Please draw the gear that feeds the output stage of a classroom robot's gearbox. It spins on a fixed 2 mm steel pin at 221 rpm.

Take heights from the gearbox's joint plane. Below, another gear on the same pin ends at 3.4, and the motor's pinion, 5.75 mm over its teeth, lies across the plane at height 0, from 4 mm off the pin outward. Above, the cover's floor is at 8.0.

On a parallel axis 11.4 mm away are both mates. The driver has 16 teeth, module 0.5, shift +0.3, at heights up to 5.1, and turns at 414 rpm. The driven gear has 27 teeth, module 0.6, shift -0.25, at heights 5.2 to 7.7, and turns at 90 rpm. All have a 20 degree pressure angle. At stall the first mesh carries 4.2 N and the second 9.6 N. The case is greased. Yearly need: 40,000.

Two sets of teeth are needed on one hub: 16 x 414 / 221 = 30 of module 0.5, and 27 x 90 / 221 = 11 of module 0.6. On 11.4 mm centres that leaves a shift of -0.5 for the 30 and +0.25 for the 11, which strengthens the small gear's roots.

Height is tight. The large wheel overlaps the driven gear in plan, so it has to fit between 3.4 and 5.2. I make it 1.4 mm wide, from 3.5 to 4.9. That narrow face carries 4.2 N, so I choose acetal, which is stiff and hardly swells, and give every tooth a fully round root. Its stall strength should be tested.

The part is moulded. Its back passes only 0.6 mm over the motor pinion, where a gate stub could rub, so the gate sits in a pocket 0.4 mm deep. The 11 teeth run up to 7.9, leaving 0.1 mm under the cover. The bore is 2.1 mm.

The part in build123d (millimetres):

```python
"""Third gear: z = 0 is the back of its large wheel, 3.5 above the gearbox's joint plane, and +z points to the cover."""

import math
from build123d import *

DRAFT = 0.6
SLOPE = math.tan(math.radians(DRAFT))
CASE_HALF = 9.4
CASE_WALL = 1.4
CASE_FLOOR = CASE_HALF - CASE_WALL
PIN_D = 2
PIN_PLAY = 0.1
END_PLAY = 0.1
PRESSURE_ANGLE = 20
BACKLASH = 0.07
MOTOR_TEETH = 9
CROWN_PINION, SECOND_TEETH = 10, 36
SECOND_PINION, THIRD_TEETH = 16, 30
THIRD_PINION, OUTPUT_TEETH = 11, 27
TOOTH_FORMS = {MOTOR_TEETH: (0.5, 0.35, 0.9, 0.95),
               CROWN_PINION: (0.5, 0.3, 0.95, 0.9), SECOND_TEETH: (0.5, -0.5, 1.25, 0.85),
               SECOND_PINION: (0.5, 0.3, 1, 0.85), THIRD_TEETH: (0.5, -0.5, 1.2, 0.75),
               THIRD_PINION: (0.6, 0.25, 1, 0.95), OUTPUT_TEETH: (0.6, -0.25, 1.1, 0.75)}
THIRD_Z = 3.5
THIRD_WIDTH = 1.4
GATE_POCKET_R, GATE_POCKET_D, GATE_POCKET_DEPTH = 4.4, 2.4, 0.4  # the third gear's back runs over the motor pinion, so its gate is sunk


def polar(r, degrees):
    return (r * math.cos(math.radians(degrees)), r * math.sin(math.radians(degrees)))


def cored(diameter, small_end, large_end, x=0, y=0):
    """A drafted round along z, with that diameter at its small end."""
    length = abs(large_end - small_end)
    place = Location((x, y, small_end), (0 if large_end > small_end else 180, 0, 0))
    return place * Solid.make_cone(diameter / 2, diameter / 2 + length * SLOPE, length)


def spur(teeth):
    """An involute outline with round roots and a tooth on +x."""
    module, shift, addendum, depth = TOOTH_FORMS[teeth]
    alpha, pitch = math.radians(PRESSURE_ANGLE), module * teeth / 2
    base, tip, foot = pitch * math.cos(alpha), pitch + module * (shift + addendum), pitch + module * (shift - depth)
    thickness = module * (math.pi / 2 + 2 * shift * math.tan(alpha)) - BACKLASH

    def half_angle(r):
        roll = math.acos(min(1, base / r))
        return math.degrees(thickness / (2 * pitch) + math.tan(alpha) - alpha - math.tan(roll) + roll)

    start = max(base, foot)
    radii = (tip, (start + tip) / 2, start)
    with BuildLine() as tooth:
        for s in (-1, 1):
            flank = ThreePointArc(*[polar(r, s * half_angle(r)) for r in radii])
            if start > foot:
                flank = Line(flank @ 1, polar(foot, s * half_angle(foot)))
        Line(polar(tip, -half_angle(tip)), polar(tip, half_angle(tip)))
        TangentArc(flank @ 1, polar(foot, 360 / teeth - half_angle(foot)), tangent=flank % 1)
    with BuildSketch() as outline:
        make_face([edge.rotate(Axis.Z, 360 * k / teeth) for k in range(teeth) for edge in tooth.edges()])
    return outline.sketch


def gate_pocket():
    return cored(GATE_POCKET_D, GATE_POCKET_DEPTH, 0, GATE_POCKET_R)


with BuildPart() as gear:
    extrude(spur(THIRD_TEETH), THIRD_WIDTH)
    extrude(spur(THIRD_PINION), CASE_FLOOR - END_PLAY - THIRD_Z)
    Hole((PIN_D + PIN_PLAY) / 2)
    add(gate_pocket(), mode=Mode.SUBTRACT)

result = gear.part
```
